Design the ring that closes a robot's base and carries its waist bearing and gears, 100 a year, under hose-down. The base has a 220 mm bore and, at its seat (height 0), a recess 260 mm across and 10 deep with eight M10 threads on 238 mm, at 51°, 82°, 98°, 129° and opposite; the crossed roller bearing, 120 by 15 mm with eight M5 on 105 mm, lies at +21 to +36 mm, and a 142 mm V-ring sits at +39 to +48. Below the bearing turn a 125 mm gear at +10.5 to -2.5 mm, two 68 mm wheels at -3 to -11 mm, 35 mm either side and 58.3 mm towards 90° on shafts in 14 mm needle cups, and two 12 mm motor pinions 62.2 mm either side and 31.1 towards 90°; a 218 mm gear plate, with five M4 screws on 204 mm at 90°, 200°, 245°, 295° and 340° and 4 mm dowels 102 mm either side of the axis, closes them at -12 mm on a gasket squeezed to 0.4 mm, grease must go in and out from outside, and the waist gives 250 N m at peak.

Everything here is centred on one axis except pockets and holes, so I turn the ring from 6061 and mill those afterwards. A casting would need the same machining and a pattern as well.

The lower part fits the 220 mm bore with 0.15 mm clearance on the radius, and carries an O-ring. The flange fills the recess and takes the eight M10 bolts, with two M5 jack screws to lift the ring out again.

The gear room is 135 mm across. Each wheel gets a 71 mm pocket that reaches 103.5 mm from the axis, which leaves 5 mm to the bottom of the O-ring groove at 108.45 mm. Between gear room and bearing stands a 9 mm floor for the M5 threads, which hold the bearing against the arm's weight and tilt. The waist's 250 N m passes them by: its reaction comes through the pinion shafts and the gear plate into this ring, and puts about 263 N across each M10 bolt.

Two M8 grease ports open on the sloping side above the base, where a grease gun reaches them, and each is drilled through to the gear room.

The model, in FreeCAD:

```python
"""Top ring. z runs up from the underside of the base's foot, so the seat, height 0 in the brief, is at z = 275.
The gears' own heights count down from z = 297."""

import math
import FreeCAD as App
import Part
from FreeCAD import Vector

LEAD, BREAK = -0.5, -0.3  # third value of a corner: negative is a chamfer, positive a radius
PLAY = 0.03
PRESS = 0.02
PITCH = {2: 0.4, 2.5: 0.45, 3: 0.5, 4: 0.7, 5: 0.8, 6: 1, 8: 1.25, 10: 1.5}
CLEAR = {2: 2.4, 2.5: 2.9, 3: 3.4, 4: 4.5, 5: 5.5, 6: 6.6, 10: 11, 12: 13.5}
CLOSED_CUP = (10, 14, 10)
THIN_GAP = 0.4
MOTOR_PINION, WHEEL = dict(module=0.8, teeth=12), dict(module=0.8, teeth=84)
PINION, OUTPUT_GEAR = dict(module=1, teeth=12), dict(module=1, teeth=124)
MAIN_RING = dict(outside=120, outer_pcd=105, count=8)
RING_IN = 1
FLOOR_Z = 10
WHEEL_Z = 25
LEDGE_Z = 34
BASE_ROOM_R = 67.5
SEAT_Z = 1
SHAFT_X, BASE_MOTOR_LEAN = 35, 135
DRUM_TOP = 285
LID_R = 130
LID_Z = 275
LID_PILOT_R = 110
LID_BOLT_R = 119
LID_BOLTS, JACK_SCREWS = (51, 82, 98, 129, 231, 262, 278, 309), (245, 295)
LID_RING_Z = 269
LID_GROOVE = (108.45, 2.7)
J1_DRIVE_Z, J1_SEAL_Z, GREASE_ANGLE = 297, 314, 232
OUTLET_ANGLE = 90
BIG_SEAL = (142, 157, 9)


def polar(r, angle):
    return r * math.cos(math.radians(angle)), r * math.sin(math.radians(angle))


def circle_of(pcd, count, start=0):
    return [polar(pcd / 2, start + 360 * k / count) for k in range(count)]


def both_sides(*spots):
    return [(side * x, y) for x, y in spots for side in (1, -1)]


def at(x, y, z):
    return App.Placement(Vector(x, y, z), App.Rotation())


def above(z, on=App.Placement()):
    """The face at z that looks along the plane's normal."""
    return on * at(0, 0, z)


def below(z, on=App.Placement()):
    """The face at z that looks the other way; x is kept."""
    return on * App.Placement(Vector(0, 0, z), App.Rotation(Vector(1, 0, 0), 180))


def radial(r, angle, z):
    """The face that touches a barrel of radius r at that angle and height."""
    return App.Placement(Vector(*polar(r, angle), z),
                         App.Rotation(Vector(0, 0, 1), angle) * App.Rotation(Vector(0, 1, 0), 90))


def outline(points):
    """A closed run of corners (radius, z) as lines and arcs."""
    runs = []
    for before, (x, z, *size), after in zip([points[-1], *points], points, [*points[1:], points[0]]):
        here = Vector(x, 0, z)
        back, on = ((Vector(p[0], 0, p[1]) - here).normalize() for p in (before, after))
        if not size:
            runs.append([here])
        elif size[0] < 0:
            runs.append([here - back * size[0], here - on * size[0]])
        else:
            half = math.asin((back - on).Length / 2)
            leg, rise = size[0] / math.tan(half), size[0] / math.sin(half) - size[0]
            runs.append([here + back * leg, here + (back + on).normalize() * rise, here + on * leg])
    edges = []
    for run, following in zip(runs, [*runs[1:], runs[0]]):
        if len(run) == 2:
            edges.append(Part.LineSegment(*run).toShape())
        elif len(run) == 3:
            edges.append(Part.Arc(*run).toShape())
        edges.append(Part.LineSegment(run[-1], following[0]).toShape())
    return Part.Wire(edges)


def turned(profile):
    """Revolves corners (radius, z) about the z axis."""
    return Part.Face(outline(profile)).revolve(Vector(0, 0, 0), Vector(0, 0, 1), 360)


def bore(d, z0, z1, spots, on):
    tools = []
    for x, y in spots:
        tool = Part.makeCylinder(d / 2, abs(z1 - z0))
        tool.Placement = on * at(x, y, min(z0, z1))
        tools.append(tool)
    return tools


def drilled_depth(d, depth, kind):
    """How deep the full diameter of the drill goes in a blind hole."""
    return depth + {"tap": 3 * PITCH.get(d, 0), "ream": 1}.get(kind, 0)


def drill_size(d, kind):
    return d - {"tap": PITCH.get(d, 0), "ream": 0.2}.get(kind, 0)


def drill(face, spots, d, depth, kind="drill", through=True):
    """Drilled, tapped, reamed and flat-bottomed holes."""
    if not through and kind == "drill":
        tools = []
        for x, y in spots:
            tool = turned([(0, -depth - 0.3 * d), (d / 2, -depth), (d / 2, 0), (0, 0)])
            tool.Placement = face * at(x, y, 0)
            tools.append(tool)
        return tools
    tools = bore(d, -depth, 0, spots, face)
    if not through and kind in ("tap", "ream"):
        tools += bore(drill_size(d, kind), -drilled_depth(d, depth, kind), 0, spots, face)
    return tools


def centres(a, b):
    return a["module"] * (a["teeth"] + b["teeth"]) / 2


def outer_spots(ring):
    return circle_of(ring["outer_pcd"], ring["count"], 180 / ring["count"])


def outside_groove(r, width, z):
    return turned([(r + x, z + side * width / 2) for x, side in ((0, -1), (4, -1), (4, 1), (0, 1))])


SHAFT_Y = math.sqrt(centres(PINION, OUTPUT_GEAR) ** 2 - SHAFT_X ** 2)
SHAFTS = both_sides((SHAFT_X, SHAFT_Y))
SILL_Z = LEDGE_Z - THIN_GAP
BASE_PLATE_SCREWS = [polar(102, a) for a in (90, 200, 245, 295, 340)]
BASE_PLATE_DOWELS = both_sides((102, 0))


def motor_spots(lean):
    """Each motor's spot; lean is its direction from the pinion shaft, counted outward from +y."""
    dx, dy = polar(centres(MOTOR_PINION, WHEEL), 90 - lean)
    return both_sides((SHAFT_X + dx, SHAFT_Y + dy))


def housing_holes(on, screws, dowels):
    """What a main drive needs of its housing: threads for bearing and gear plate, and dowel holes."""
    return [(below(RING_IN, on), outer_spots(MAIN_RING), 5, FLOOR_Z - RING_IN, "tap"),
            (above(SILL_Z, on), screws, 4, 10, "tap", False), (above(SILL_Z, on), dowels, 4, 6, "ream", False)]


CUP_SEAT = CLOSED_CUP[1] - PRESS


def pinion_seats(on):
    return bore(CUP_SEAT, SEAT_Z, FLOOR_Z, SHAFTS, on)


LID_SPOTS, JACK_SPOTS = ([polar(LID_BOLT_R, a) for a in angles] for angles in (LID_BOLTS, JACK_SCREWS))
J1_DRIVE = App.Placement(Vector(0, 0, J1_DRIVE_Z), App.Rotation(Vector(0, 1, 0), 180))
GREASE_PORTS = {angle: radial(96, angle, DRUM_TOP + 13) for angle in (GREASE_ANGLE, OUTLET_ANGLE)}
TOP_RING_PROFILE = [(BASE_ROOM_R, J1_DRIVE_Z - SILL_Z), (LID_PILOT_R - 5 * PLAY, J1_DRIVE_Z - SILL_Z, LEAD), (LID_PILOT_R - 5 * PLAY, LID_Z),
                    (LID_R - 0.3, LID_Z, LEAD), (LID_R - 0.3, DRUM_TOP, BREAK), (96, DRUM_TOP, 5), (91, J1_SEAL_Z, 12),
                    (BIG_SEAL[0] / 2, J1_SEAL_Z), (BIG_SEAL[0] / 2, J1_SEAL_Z + 8, -1), (MAIN_RING["outside"] / 2, J1_SEAL_Z + 8, -1),
                    (MAIN_RING["outside"] / 2, J1_DRIVE_Z - RING_IN), (47, J1_DRIVE_Z - RING_IN), (47, J1_DRIVE_Z - FLOOR_Z),
                    (BASE_ROOM_R, J1_DRIVE_Z - FLOOR_Z)]
TOP_RING_HOLES = [(above(DRUM_TOP), LID_SPOTS, CLEAR[10], DRUM_TOP - LID_Z), (above(DRUM_TOP), JACK_SPOTS, 5, DRUM_TOP - LID_Z, "tap"),
                  *housing_holes(J1_DRIVE, BASE_PLATE_SCREWS, BASE_PLATE_DOWELS)]
GREASE_HOLES = {angle: [(port, [(0, 0)], 20, 4, "flat", False), (above(-4, port), [(0, 0)], 8, 12, "tap", False),
                        (above(-4, port), [(0, 0)], 4, 30, "drill", False),
                        (below(J1_DRIVE_Z - FLOOR_Z), [polar(64.5, -angle)], 3, 11, "drill", False)] for angle, port in GREASE_PORTS.items()}
TOP_RING_POCKETS = [(71, WHEEL_Z - 1.5, SHAFTS), (16, WHEEL_Z - 1.5, motor_spots(BASE_MOTOR_LEAN)), (28, FLOOR_Z, SHAFTS)]

part = turned(TOP_RING_PROFILE)
tools = [outside_groove(*LID_GROOVE, LID_RING_Z)]
for d, z, spots in TOP_RING_POCKETS:
    tools += bore(d, z, LEDGE_Z, spots, J1_DRIVE)
tools += pinion_seats(J1_DRIVE)
for patterns in (TOP_RING_HOLES, *GREASE_HOLES.values()):
    for holes in patterns:
        tools += drill(*holes)
for tool in tools:
    part = part.cut(tool)

result = part.removeSplitter()
Part.show(result)
```
